Design the lower half of a folding two-blade propeller hub. Its underside, z = 0, sits on a 28 mm rotor boss.

The shaft's head, 13.96 mm across and 2 mm high, stands up at the centre and locates you. Four M3 screws on a 20 mm circle, at 45° to the blade line, come down through everything into the rotor. Each blade turns on a 5.96 mm pivot shank, 24 mm to either side of the axis. The pivot screws enter from below, and their 10 mm heads bear on your underside. Each blade's eye is 17 mm across and 8 mm thick, with mid-height at z = 8.5; washers and springs fill the stack from z = 3 to 13. A 3 mm upper plate rests at z = 13 and must be supported there.

At 6,200 rpm each blade pulls outward with 1,780 N. Add 117 N of lift and 3 N m of torque in total. A blade that swings too far should hit something solid. Outdoor use in spray; 20,000 a year.

Each blade's pull is fifteen times the whole lift, so the hub is mainly a tie between two pivots. Forged 6061, aged to T6, gives that strength at low mass, and the forging die forms plate and boss together. The boss is drawn straight, so it is forged with draft and then turned to size.

The plate is 3 mm thick and tapers from a 30 mm middle to 17 mm ends. Beside each pivot hole about 32 mm² remains. The pull acts 7 mm above this plate's middle and 6 mm below the upper plate's, so this one takes 6/13 of it, about 820 N. That section then sees 26 MPa in plain tension, against a yield of about 275. The upper plate is needed for this: alone, the lower one would also be bent by 1,780 N at 7 mm, or 12.5 N m, and would yield.

A 26 mm boss rises 10 mm to z = 13. It carries the upper plate, so the M3 screws clamp metal and never squeeze the blades. It clears the blade eyes by 2.5 mm and stops a blade that swings too far.

The 14 mm bore centres on the shaft's head. The bore and the 6 mm pivot holes are drilled in one clamping, since their positions decide balance, then reamed to size and chamfered underneath to lead in the shaft and the pivot screws.

The model, in FreeCAD:

```python
"""Hub. Its underside, the brief's z = 0, lies at z = 63.5 here."""

import math
import FreeCAD as App
import Part
from FreeCAD import Vector

LEAD_IN = 0.4
SHAFT_HEAD_D = 14
CAP_TOP = 63.5
PIVOT_R = 24
ROOT_D = 17
ROOT_T = 8
WASHER_T = 0.5
HUB_T, HUB_BOSS_D, HUB_FOOT_D, HUB_PCD, HUB_DRAFT = 3, 26, 30, 20, 3      # four M3
PIVOT_D = 6
SPRING_H = 0.5                                      # two in series press with 140 N (120 to 155 over a stack of +-0.2), for 0.4 N m of friction
HUB_FACE_Z = CAP_TOP + HUB_T
PIVOT_H = ROOT_T + 2 * WASHER_T + 2 * SPRING_H
CLEAR = {3: 3.4, 4: 4.5}


def polar(r, degrees):
    return r * math.cos(math.radians(degrees)), r * math.sin(math.radians(degrees))


def circle_of(d, count=4, start=0):
    return [polar(d / 2, start + 360 * k / count) for k in range(count)]


def rims(part, z, r):
    """The round edges of radius r at height z."""
    return [e for e in part.Edges if isinstance(e.Curve, Part.Circle)
            and abs(e.Curve.Radius - r) < 0.02 and abs(e.Curve.Center.z - z) < 0.02]


HUB_SCREWS = circle_of(HUB_PCD, start=45)
PIVOTS = [(0, -PIVOT_R), (0, PIVOT_R)]


def plate_outline(middle_d, end_d, z):
    """A hub plate: a disc with a tapering arm to each pivot."""
    turn = math.degrees(math.asin((middle_d - end_d) / 2 / PIVOT_R))
    (x0, y0), (x1, y1) = polar(middle_d / 2, turn), polar(end_d / 2, turn)
    y1 += PIVOT_R
    tip = PIVOT_R + end_d / 2

    def arc(*points):
        return Part.Arc(*[Vector(x, y, z) for x, y in points]).toShape()

    def line(*points):
        return Part.LineSegment(*[Vector(x, y, z) for x, y in points]).toShape()

    return Part.Wire([
        arc((x0, -y0), (middle_d / 2, 0), (x0, y0)),
        line((x0, y0), (x1, y1)),
        arc((x1, y1), (0, tip), (-x1, y1)),
        line((-x1, y1), (-x0, y0)),
        arc((-x0, y0), (-middle_d / 2, 0), (-x0, -y0)),
        line((-x0, -y0), (-x1, -y1)),
        arc((-x1, -y1), (0, -tip), (x1, -y1)),
        line((x1, -y1), (x0, -y0)),
    ])


def make_hub():
    inset = HUB_T * math.tan(math.radians(HUB_DRAFT))
    foot = plate_outline(HUB_FOOT_D, ROOT_D, CAP_TOP)
    face = plate_outline(HUB_FOOT_D - 2 * inset, ROOT_D - 2 * inset, HUB_FACE_Z)
    hub = Part.makeLoft([foot, face], True, True)
    boss = Part.makeCylinder(HUB_BOSS_D / 2, PIVOT_H, Vector(0, 0, HUB_FACE_Z))
    hub = hub.fuse(boss).removeSplitter()

    holes = [(0, 0, SHAFT_HEAD_D / 2)]
    holes += [(x, y, CLEAR[3] / 2) for x, y in HUB_SCREWS]
    holes += [(x, y, PIVOT_D / 2) for x, y in PIVOTS]
    hub = hub.cut([Part.makeCylinder(r, HUB_T + PIVOT_H + 2, Vector(x, y, CAP_TOP - 1)) for x, y, r in holes])

    return hub.makeChamfer(LEAD_IN, rims(hub, CAP_TOP, SHAFT_HEAD_D / 2) + rims(hub, CAP_TOP, PIVOT_D / 2))


result = make_hub()
Part.show(result)
```
